The fermenter's liquid lines enter through plain steel cannulas. This part joins a cannula to a soft hose. We need 1,000 a year.

- **Cannula:** 3 mm outside, 2.2 mm inside. Its last 12 mm are free for the joint, with a silicone bush round them, 3 x 5 mm and 7 mm long.
- **Hose:** silicone, 4 mm bore, 6 mm outside. On one spare line, a closed cap of the same diameters replaces it.
- **Clamping sleeve over the hose:** measured from its lower end face, it has an M8 x 1 internal thread to 8.5 mm, then a 7 mm bore, and a 6.2 mm bore from 10.7 mm on.
- **Idle inoculation line:** a silicone cap replaces hose and sleeve. Its bore tapers from 4.0 to 2.8 mm over 10 mm.

Culture and medium touch the part. It is steamed at 121 °C while assembled, sees up to 1 bar gauge, and comes apart by hand for washing.

Two soft seals have to work here, one on the cannula and one in the hose, and both must survive steam. PEEK is still stiff at 121 °C, and the round shape is turned from bar.

The socket is 4.6 mm wide. Round a 3 mm cannula that leaves 0.8 mm for the bush's 1 mm wall, a squeeze of one fifth. The squeezed bush grows from 7 to about 9 mm long, so a 12 mm depth holds it. At 1 bar the pressure pushes the joint apart with only 0.1 × 16.6 = 1.7 N, which the bush's grip can hold. The cannula stops on the socket floor, and the 2.2 mm bore carries on at its own size.

The hose cone is 9 mm long and grows from 3.8 to 5.2 mm. Where the sleeve's narrow bore begins, the cone measures 4.8 mm, which leaves 0.7 mm for a stretched hose wall of about 0.9 mm. The sleeve seats on a shoulder, so this squeeze is always the same. A 2 mm relief lets the thread finish before that shoulder.

The part in FreeCAD (millimetres):

```python
"""Connector body."""

import FreeCAD as App
import Part
from FreeCAD import Vector

SOCKET_D = 4.6
SOCKET_L = 12
BARB_Z = 32


def connector(*top):
    """Its socket squeezes a silicone bush onto the cannula by a fifth."""
    points = [(0, 0), (3.1, 0), (5, 5), (5, 23.5), (4.5, 24), (3.3, 24), (3.3, 26), (4, 26), (4, 31.3), (3.3, BARB_Z), *top]
    outline = Part.makePolygon([Vector(r, 0, z) for r, z in points + points[:1]])
    body = Part.Face(outline).revolve(Vector(0, 0, 0), Vector(0, 0, 1), 360)

    bore = Part.makeCylinder(2.2 / 2, top[-1][1])
    socket = Part.makeCylinder(SOCKET_D / 2, SOCKET_L + 0.5, Vector(0, 0, -0.5))
    sink = (SOCKET_D + 0.8) / 2
    countersink = Part.makeCone(sink, 0, sink)
    return body.cut(bore).cut(socket).cut(countersink)


body = connector((2.6, BARB_Z), (1.9, BARB_Z + 9), (0, BARB_Z + 9))

result = body.removeSplitter()
Part.show(result)
```
